- Cushions the pelvis belt of an exoskeleton against a wearer who may have no feeling in the skin there.
- The belt is 38 mm wide, centred 120 mm above the hip axis. It runs flat across the back, round both sides and closes at the front with a buckle.
- The body space inside the pad is about 356 mm wide.
- At the middle of the back, a clamp plate of 46 mm across by 42 mm high squeezes the belt on to metal sleeves. Nothing soft may come under it. Its two screw heads end 4.75 mm in front of the belt's inner face.
- Behind the belt stands a flat metal plate, 170 mm wide. Two upright slots in it, each 56 × 12 mm with round ends, lie behind the pad.
- A moving hip plate rises to 81 mm above the hip axis on both sides, with the leg 20° out. The hip can also turn inward by 8°, which swings the plate and the side arm behind it toward the pad.
- Load: the trunk presses back with up to 1 kN for a moment.
- The leg straps, 2 mm thick, are sewn to the pad's skin side. Sweat and washing. Two a year.

The lower edge is fixed by the hip plate. A pad 70 mm wide, centred on the belt, ends 85 mm above the hip axis and leaves 4 mm. It is nearly twice as wide as the belt, so at best it about halves the pressure at the sides; its soft edges reach 16 mm past the belt and carry less than its middle.

The 4 mm hold only while the hip is not turned inward. With the leg 20° out and the hip turned in by its full 8°, the side arm runs about 12 mm into the pad and presses on the wearer. A narrower pad would not cure this, as the arm reaches the belt too. The designer of the abduction flange, whose ears stop the leg, is therefore asked to bring the outward stop in from 20° to 10°. This leaves about 2 mm, and costs half the leg's swing outward. The harness is not worn before that flange is fitted.

Its first layer is one strip of 5 mm fabric, about 770 mm long. It runs across the back, round both sides and part of the way into the front curves, where it ends to leave the buckle free. One piece has no joint between lengths for the skin to rub on.

A window of 48 × 44 mm in the middle surrounds the clamp plate with 1 mm to spare, so the belt is clamped metal to metal. The metal plate behind the belt, less its two slots of 640 mm² each, backs 170 × 70 - 48 × 44 - 2 × 640 = 8,500 mm² of the pad, and 1 kN gives about 120 kPa for a moment, and more over the belt, which stands 2 mm proud of that plate. Skin checks must show whether that is acceptable.

One layer alone would not cushion the middle of the back. The screw heads in the window lie only 0.25 mm behind its face and would press on the skin as soon as it gives, and the ends of the leg straps would lie bare on the skin. So a second layer of the same 5 mm fabric covers both, 230 × 70 mm and without a window. The straps' ends reach 110 mm to each side of the middle, which leaves 5 mm. This layer is sewn on along its upper edge only, in the 4 mm above the straps, so that it lifts for the screws. Under 1 kN both layers give, and the screw heads, the straps and the second layer's edges press harder than the fabric round them, so the skin checks must take them in too.

The strip is cut flat and sewn to the belt, which gives it its curve.

The part in build123d (millimetres):

```python
"""Pelvis pad, drawn as worn. The origin is at the middle of the back, on the side toward the belt and 120 mm above the hip axis; x runs up, y across and z forward."""

import math
from functools import cache
from build123d import *

ABDUCTION_BACK = 160
STRAP_T = 2
STRAP_TAIL = 10
STRAP_BAR_W, STRAP_BAR_T, STRAP_BAR_EDGE, STRAP_BAR_HOLES = 14, 5, 2, {64: 15, 38: 12}  # screws to either side, by the strap's width
PELVIS_T = 14
SPINE_T = 15
PACK_T = 4
SPINE_X = 14
SPINE_Z = ABDUCTION_BACK - PELVIS_T - SPINE_T
LUMBAR_Z = SPINE_Z - PACK_T
BELT_W = 38
BELT_FRONT = 98
PAD_T = 5
PAD_W = 70
COVER_L, COVER_SEAM = 230, 4  # the second layer, over the clamp plate and the ends of the leg straps, and the seam along its upper edge
BUCKLE_W = 46
BUCKLE_BAR = 4
BAND_W = 50
CHEST_W = 44
BAND_T = 5
BAND_FRONT = 92
BAND_PLATE = (46, 42)
SLEEVE_D = 8
TAIL_X = 88
CLEARANCE = {2: 2.4, 2.5: 2.9, 3: 3.4, 4: 4.5, 5: 5.5, 6: 6.6, 8: 9}


def k_factor(radius, t):
    return 0.38 if radius <= t else 0.43 if radius <= 3 * t else 0.5


def flats(t, bends):
    """For bends of (straight before it, angle, inside radius) along y: where each flat starts in the blank, and where it comes to lie."""
    found = [(0, Location())]
    for straight, angle, radius in bends:
        start, place = found[-1]
        allowance = math.radians(abs(angle)) * (radius + k_factor(radius, t) * t)
        axis = Pos(0, start + straight, t + radius if angle > 0 else -radius)
        found.append((start + straight + allowance, place * axis * Rot(angle, 0, 0) * axis.inverse() * Pos(0, -allowance, 0)))
    return found


def folded(blank, t, bends, both_ways=False):
    """A blank of thickness t, bent; both_ways repeats the bends on the far side of y = 0."""
    sheet, laid, far, solids = Solid.extrude(blank.face(), (0, 0, t)), flats(t, bends), 2000, []
    for (start, place), (straight, angle, radius) in zip(laid, [*bends, (far, 0, 0)]):
        flat = sheet & Solid.make_box(far, straight, far, Plane((-far / 2, start, -1)))
        solids += [solid.moved(place) for solid in flat.solids()]
        if angle:
            hinge = Axis((0, start + straight, t + radius if angle > 0 else -radius), (math.copysign(1, angle), 0, 0))
            solids.append(Solid.revolve(flat.faces().sort_by(Axis.Y)[-1], abs(angle), hinge).moved(place))
    with BuildPart() as piece:
        add(solids)
        if both_ways:
            mirror(about=Plane.XZ)
    return piece.part


STRAP_BAR_FLAT = STRAP_BAR_W - 2 * STRAP_BAR_EDGE
BAR_FOLD = (STRAP_TAIL + STRAP_BAR_FLAT / 2, 180, STRAP_BAR_T / 2)


def bar_holes(width, y=0):
    return [(way * STRAP_BAR_HOLES[width], y) for way in (1, -1)]


@cache
def band_blank(width, t, bends, last, hole=0, window=False):
    """A strip that is bent alike on both sides of its middle, where it may have holes for two sleeves or a window for a band plate."""
    with BuildSketch() as blank:
        Rectangle(width, 2 * (flats(t, bends)[-1][0] + last))
        if hole:
            with Locations((0, -SPINE_X), (0, SPINE_X)):
                Circle(hole / 2, mode=Mode.SUBTRACT)
        if window:
            RectangleRounded(BAND_PLATE[1] + 2, BAND_PLATE[0] + 2, 6, mode=Mode.SUBTRACT)
    return blank.sketch


@cache
def strip_blank(width, bends, last, barred=False, t=STRAP_T):
    with BuildSketch() as blank:
        Rectangle(width, flats(t, bends)[-1][0] + last, align=(Align.CENTER, Align.MIN))
        if barred:
            round_holes(bar_holes(width, STRAP_TAIL), CLEARANCE[4])
    return blank.sketch


def round_holes(points, d):
    with Locations(*points):
        Circle(d / 2, mode=Mode.SUBTRACT)


def through_buckle(straight):
    """The last bend of a strap: outward round a buckle's bar and back, where the ladder lock grips it."""
    return straight, -180, BUCKLE_BAR / 2


BELT_BENDS = ((105, 90, 78), (LUMBAR_Z + BELT_FRONT - 80 - 90, 90, 88), through_buckle(105 + 78 - 88 - BUCKLE_W / 2))
BELT_LAST = TAIL_X + 12 - BUCKLE_W / 2
PAD_BENDS = ((105, 90, 78 - PAD_T), (BELT_BENDS[1][0], 60, 88 - PAD_T))
BAND_BENDS = ((80, 90, 57), (LUMBAR_Z + BAND_FRONT - 62 - 82, 90, 77))
BAND_LAST = 80 + 57 - 77 - 0.5
SHOULDER_BENDS = ((BAR_FOLD[0], -180, BAR_FOLD[2]), (77, 90, 73), (LUMBAR_Z - STRAP_BAR_T + BAND_FRONT - 150, 90, 73), through_buckle(50))
PULL_END = 45
LEG_STRAP_BENDS = ((167, 90, 78), (LUMBAR_Z - PAD_T + BELT_FRONT - 2 * STRAP_T - 160, 90, 78), through_buckle(45))
BUCKLE_STRAP_BENDS, BUCKLE_STRAP_LAST = (through_buckle(68),), 18
WEBBING = {"belt": lambda: (band_blank(BELT_W, STRAP_T, BELT_BENDS, BELT_LAST, SLEEVE_D), STRAP_T, BELT_BENDS, True),
           "pad": lambda: (band_blank(PAD_W, PAD_T, PAD_BENDS, 16, window=True), PAD_T, PAD_BENDS, True),
           "waist": lambda: (band_blank(BAND_W, BAND_T, BAND_BENDS, BAND_LAST, SLEEVE_D), BAND_T, BAND_BENDS, True),
           "chest": lambda: (band_blank(CHEST_W, BAND_T, BAND_BENDS, BAND_LAST, SLEEVE_D), BAND_T, BAND_BENDS, True),
           "shoulder": lambda: (strip_blank(BELT_W, SHOULDER_BENDS, PULL_END, barred=True), STRAP_T, SHOULDER_BENDS, False),
           "leg": lambda: (strip_blank(BELT_W, LEG_STRAP_BENDS, PULL_END), STRAP_T, LEG_STRAP_BENDS, False),
           "buckle": lambda: (strip_blank(BELT_W, BUCKLE_STRAP_BENDS, BUCKLE_STRAP_LAST), STRAP_T, BUCKLE_STRAP_BENDS, False)}


@cache
def make_pelvis_pad():
    """The second layer lies over the leg straps. It hangs from its seam, so that it lifts for the clamp plate's screws."""
    with BuildPart() as pad:
        add(folded(*WEBBING["pad"]()))
        with Locations((0, 0, 1.5 * PAD_T + STRAP_T)):
            Box(PAD_W, COVER_L, PAD_T)
        with Locations(((PAD_W - COVER_SEAM) / 2, 0, PAD_T + STRAP_T / 2)):  # the seam, from the middle of one layer to the middle of the other
            Box(COVER_SEAM, COVER_L, PAD_T + STRAP_T)
    return pad.part


result = make_pelvis_pad()
```
